A robot's waist motor drives a hollow reducer through one gear pair. You have the large gear. Zero is the top face of the reducer's input sleeve, up is positive.

The sleeve is 100 mm outside and 50 mm inside, with six M5 threads on 84 mm. It holds your gear endwise. The motor's pinion has 30 teeth, module 2, 20° pressure angle, and spans 4 to 28 mm, 130 mm off the axis. A 60 × 78 × 10 mm bearing at 33 to 43 mm steadies the gear; its inner ring is yours. A fixed 45 mm cable tube runs up the middle. The gear's chamber is 214 mm wide and closes at 32 mm, except round the bearing.

The ratio has to be 3.33. The pinion gives 24 N m at peak, and your gear turns at up to 1,225 rpm in grease, reversing all day. Quantity: 300 a year.

Centre distance and ratio give 100 teeth: 2 × (30 + 100) / 2 = 130 mm. The outside is 204 mm, which leaves 5 mm to the chamber's wall.

Peak tooth force is 24 / 0.03 = 800 N. With a 16 mm face the root sees 800 / (16 × 2 × 0.45) = 56 MPa, so wear decides the material. I use alloy steel 42CrMo4, turned, hobbed and hardened on the teeth. The pinion overlaps the face by 4 mm on each side, so small height errors don't matter.

A 100 mm recess, 3 mm deep, centres the gear on the sleeve, and the M5 heads are sunk 6 mm. The 60 mm bearing seat is ground and has a 66 mm shoulder below it. The 50 mm bore clears the cable tube by 2.5 mm. Twelve 24 mm holes lighten the web.

The part in FreeCAD (millimetres):

```python
"""Centre gear. Its z counts from the floor under the robot: the sleeve's top face, which is zero in the brief, lies at z = 262."""

import math
import FreeCAD as App
import Part
from FreeCAD import Vector

Z = Vector(0, 0, 1)
GRIP = 0.006
CLEARANCE = {3: 3.4, 4: 4.5, 5: 5.5, 6: 6.6, 8: 9, 10: 11, 12: 13.5}
HEAD = {3: (5.5, 2.5), 4: (7, 3), 5: (8.5, 4), 6: (10, 5), 8: (13, 6), 10: (16, 8), 12: (18, 10)}  # ISO 4762: head, key
BEARINGS = {"MR128": (8, 12, 3.5), "608": (8, 22, 7), "688": (8, 16, 5), "6203": (17, 40, 12), "6205": (25, 52, 15), "6704": (20, 27, 4),
            "6801": (12, 21, 5), "6804": (20, 32, 7), "6806": (30, 42, 7), "6809": (45, 58, 7), "6812": (60, 78, 10), "6900": (10, 22, 6)}
EDGE = 0.5  # chamfer on every sharp turned edge


def ring(diameter, count, first=0):
    """Even spots on a bolt circle."""
    return [polar(diameter / 2, first + 360 * k / count) for k in range(count)]


def polar(radius, angle):
    return Vector(radius * math.cos(math.radians(angle)), radius * math.sin(math.radians(angle)), 0)


def drill(spots, d, top, depth):
    """Cylinders that go down from a level face."""
    return [Part.makeCylinder(d / 2, depth, spot + Vector(0, 0, top - depth)) for spot in spots]


def clear(spots, size, top, depth, sunk):
    """Clearance holes for screws, with a counterbore."""
    return drill(spots, CLEARANCE[size], top, depth) + drill(spots, math.ceil(HEAD[size][0] + 0.5), top, sunk)


def half_section(points):
    """The face to revolve about Z, from (diameter, z) corners."""
    corners = [Vector(d / 2, 0, z) for d, z in points]
    return Part.Face(Part.makePolygon(corners + corners[:1]))


GEAR_MODULE = 2
CENTRE_TEETH = 100
GEAR_CEILING = 294
GEAR_LOW, GEAR_HIGH, BACKLASH, GEAR_BOLTS, SLEEVE_TOP = 270, 286, 0.06, ring(84, 6), 262
GEAR_SHOULDER = GEAR_CEILING + 1  # the reducer holds the gear endwise, so its bearing floats, 1 clear of the end of its seat in the chamber's ceiling
GEAR_END = GEAR_SHOULDER + BEARINGS["6812"][2]
GEAR_START = SLEEVE_TOP - 3
GEAR_TIP = GEAR_MODULE * (CENTRE_TEETH + 2)
GEAR_SEAT = 60 + GRIP
CENTRE_GEAR = [
    # outside, upwards
    (110 - 2 * EDGE, GEAR_START), (110, GEAR_START + EDGE), (110, GEAR_LOW),
    (GEAR_TIP - 2 * EDGE, GEAR_LOW), (GEAR_TIP, GEAR_LOW + EDGE), (GEAR_TIP, GEAR_HIGH - EDGE), (GEAR_TIP - 2 * EDGE, GEAR_HIGH),
    (66, GEAR_HIGH), (66, GEAR_SHOULDER - EDGE), (66 - 2 * EDGE, GEAR_SHOULDER),
    (GEAR_SEAT, GEAR_SHOULDER), (GEAR_SEAT, GEAR_END - EDGE), (GEAR_SEAT - 2 * EDGE, GEAR_END),
    # bore, downwards
    (50 + 2 * EDGE, GEAR_END), (50, GEAR_END - EDGE), (50, SLEEVE_TOP + EDGE), (50 + 2 * EDGE, SLEEVE_TOP),
    (100, SLEEVE_TOP), (100, GEAR_START + EDGE), (100 + 2 * EDGE, GEAR_START),
]
CENTRE_GEAR_CUTS = {"screws": clear(GEAR_BOLTS, 5, GEAR_HIGH, GEAR_HIGH - SLEEVE_TOP + 1, 6),
                    "web": drill(ring(150, 12, 15), 24, GEAR_HIGH, GEAR_HIGH - GEAR_LOW + 1)}


def involute(pitch, r):
    a = math.acos(min(1, pitch * math.cos(math.radians(20)) / r))
    return math.tan(a) - a


def flank(module, teeth, radius):
    """Half the angle that an involute tooth takes at a radius."""
    pitch = module * teeth / 2
    return math.degrees((math.pi * module / 4 - BACKLASH / 2) / pitch + involute(pitch, pitch) - involute(pitch, radius))


def cut_teeth(body, teeth, low, high):
    """Cuts the gaps of a spur gear; a tooth lies on +x."""
    pitch, half = GEAR_MODULE * teeth / 2, 180 / teeth
    radii = [pitch + GEAR_MODULE * h for h in (-0.9, -0.45, 0, 0.5, 1.1)]
    root = pitch - 1.25 * GEAR_MODULE
    sides = [[polar(r, s * (half - flank(GEAR_MODULE, teeth, r))) for r in radii] for s in (1, -1)]
    splines = []
    for points in sides:
        curve = Part.BSplineCurve()
        curve.interpolate(points)
        splines.append(curve.toShape())
    floor = 0.55 * (half - flank(GEAR_MODULE, teeth, radii[0]))
    bottom = Part.makePolygon([sides[1][0], polar(root, -floor), polar(root, floor), sides[0][0]])
    tip = Part.makeLine(sides[0][-1], sides[1][-1])
    gap = Part.Face(Part.Wire([splines[0], tip, splines[1]] + bottom.Edges)).extrude(Z * (high - low))
    gap.translate(Z * low)
    return body.cut([gap.rotated(Vector(0, 0, 0), Z, half + 360 * k / teeth) for k in range(teeth)])


gear = half_section(CENTRE_GEAR).revolve(Vector(0, 0, 0), Z, 360)
for cuts in CENTRE_GEAR_CUTS.values():
    gear = gear.cut(cuts)
gear = cut_teeth(gear, CENTRE_TEETH, GEAR_LOW, GEAR_HIGH)

result = gear
Part.show(result)
```
